A blower of about 13 kg (estimate) has to stand on four rubber mounts in the bottom of a cabinet. Its motor has feet; the fan casing hangs on the motor's front flange. Design what goes between feet and mounts.

Datum is the shaft's axis at the flange face; y runs back along the motor, in mm.
- Motor feet: underside 71 below the axis, M6 bolts at x ±56, y 45 and 135. Bolts go in from below.
- Mounts: 25 across, tops 224.4 below the axis, M6 threads at x ±70, y −72.7 and 219.3.
- Fan casing: from y = 0 forward, down to 134 below the axis. It must not touch.
- Cabinet: keep within x ±125.

The motor runs at 2800 rpm. The bay is damp, up to 85% humidity, and is not wiped. 600 a year.

The stand must bridge 153 mm of height and put two mounts under the casing, in front of the motor's feet. A single sheet folded into a hat does this with four bends: a seat, two upright webs and two feet.

The front web stands 9 mm behind the casing's rear wall. The front foot then runs 105 mm forward, well below the casing, to reach its mounts. The rear foot needs only 47 mm. The hat is open at both sides, so a spanner reaches the motor bolts under the seat. At 180 mm wide it holds both pairs of mounts and leaves 35 mm on each side.

I use 3.04 mm DC01, laser cut and bent. Even with all 13 kg on the front foot, 128 N × 82 mm on 180 × 3.04² / 6 = 277 mm³ makes only 38 MPa. The 7 mm holes let the M6 screws find mounts and feet that are slightly out of place. Zinc plating keeps off rust.

The model, in build123d:

```python
"""Blower stand. The origin is on the shaft's axis at the inside of the casing's rear wall, so the motor's flange face lies at y = 2.66; z is up."""

import math
from functools import cache
from build123d import *

SKIN = 1.21
CHEEK = 2.66
STAND_T = 3.04
LOOSE = {4: 5, 5: 6, 6: 7, 10: 13, 12: 14}  # between folded or welded pieces
BASE_H = 45
FAN_AT = (152, -22, 300)  # only the last counts here: the shaft's height above the floor
MOTOR_H = 71
MOTOR_FEET = [(x, CHEEK + y) for x in (-56, 56) for y in (45, 135)]
MOUNT_H, MOUNTS = 29.4, [(x, y) for x in (-70, 70) for y in (-70, 222)]  # 30 high until the blower stands on them
STAND_Z = BASE_H + SKIN + MOUNT_H - FAN_AT[2]
STAND_W, STAND_ENDS, STAND_SEAT, STAND_R = 180, (-90, 242), (15, 195), 4
CUT = Mode.SUBTRACT


def span(size, middle=0):
    return middle - size / 2, middle + size / 2


def outline(plane, corners):
    """A closed sketch through (u, v) or (u, v, radius)."""
    points = [Vector(c[0], c[1]) for c in corners]
    turns = []
    for k, (point, corner) in enumerate(zip(points, corners)):
        radius = corner[2] if len(corner) > 2 else 0
        back, on = (points[k - 1] - point).normalized(), (points[(k + 1) % len(points)] - point).normalized()
        if radius:
            half = math.acos(back.dot(on)) / 2
            leg = radius / math.tan(half)
            turns.append([point + back * leg, point + (back + on).normalized() * (radius / math.sin(half) - radius), point + on * leg])
        else:
            turns.append([point])
    with BuildSketch(plane) as sketch:
        with BuildLine():
            for before, turn in zip(turns[-1:] + turns, turns):
                Line(before[-1], turn[0])
                if len(turn) > 1:
                    ThreePointArc(*turn)
        make_face()
    return sketch.sketch


def folded(plane, path, t):
    """The section of a sheet that lies on the left of a path. Inside radii are t, or a corner's third number."""
    points = [Vector(p[0], p[1]) for p in path]
    ways = [(b - a).normalized() for a, b in zip(points, points[1:])]
    near, far = [], []
    for k, (point, corner) in enumerate(zip(points, path)):
        a, b = ways[max(k - 1, 0)], ways[min(k, len(ways) - 1)]
        across = point + Vector(-a.Y - b.Y, a.X + b.X) * (t / (1 + a.dot(b)))
        inside, turn = corner[2] if len(corner) > 2 else t, a.cross(b).Z
        radii = (0, 0) if abs(turn) < 1e-9 else (inside + t, inside) if turn > 0 else (inside, inside + t)
        near.append((point.X, point.Y, radii[0]))
        far.append((across.X, across.Y, radii[1]))
    return outline(plane, near + far[::-1])


def prism(sketch, axis, ends, mode=Mode.ADD):
    """Extrudes a sketch that lies on a main plane from one place on the axis to another."""
    way = Vector(*(float(axis == a) for a in "XYZ"))
    extrude(sketch.moved(Location(way * ends[0])), amount=ends[1] - ends[0], dir=way, mode=mode)


def bosses(axis, points, d, ends, mode=Mode.ADD):
    """Cylinders along an axis; the points give the two other coordinates in the order x, y, z."""
    k = "XYZ".index(axis)
    with Locations(*[(*p[:k], sum(ends) / 2, *p[k:]) for p in points]):
        Cylinder(d / 2, abs(ends[1] - ends[0]), rotation=[(0, 90, 0), (90, 0, 0), (0, 0, 0)][k], mode=mode)


def holes(axis, points, d, ends):
    bosses(axis, points, d, ends, CUT)


@cache
def make_blower_stand():
    top, (near, far) = -MOTOR_H - STAND_T, STAND_SEAT
    bends = [(y, z, STAND_R) for y, z in ((near, STAND_Z), (near, top), (far, top), (far, STAND_Z))]
    with BuildPart() as stand:
        prism(folded(Plane.YZ, [(STAND_ENDS[0], STAND_Z), *bends, (STAND_ENDS[1], STAND_Z)], STAND_T), "X", span(STAND_W))
        holes("Z", MOTOR_FEET, LOOSE[6], (top, -MOTOR_H))
        holes("Z", MOUNTS, LOOSE[6], (STAND_Z, STAND_Z + STAND_T))
    return stand.part


result = make_blower_stand()
```
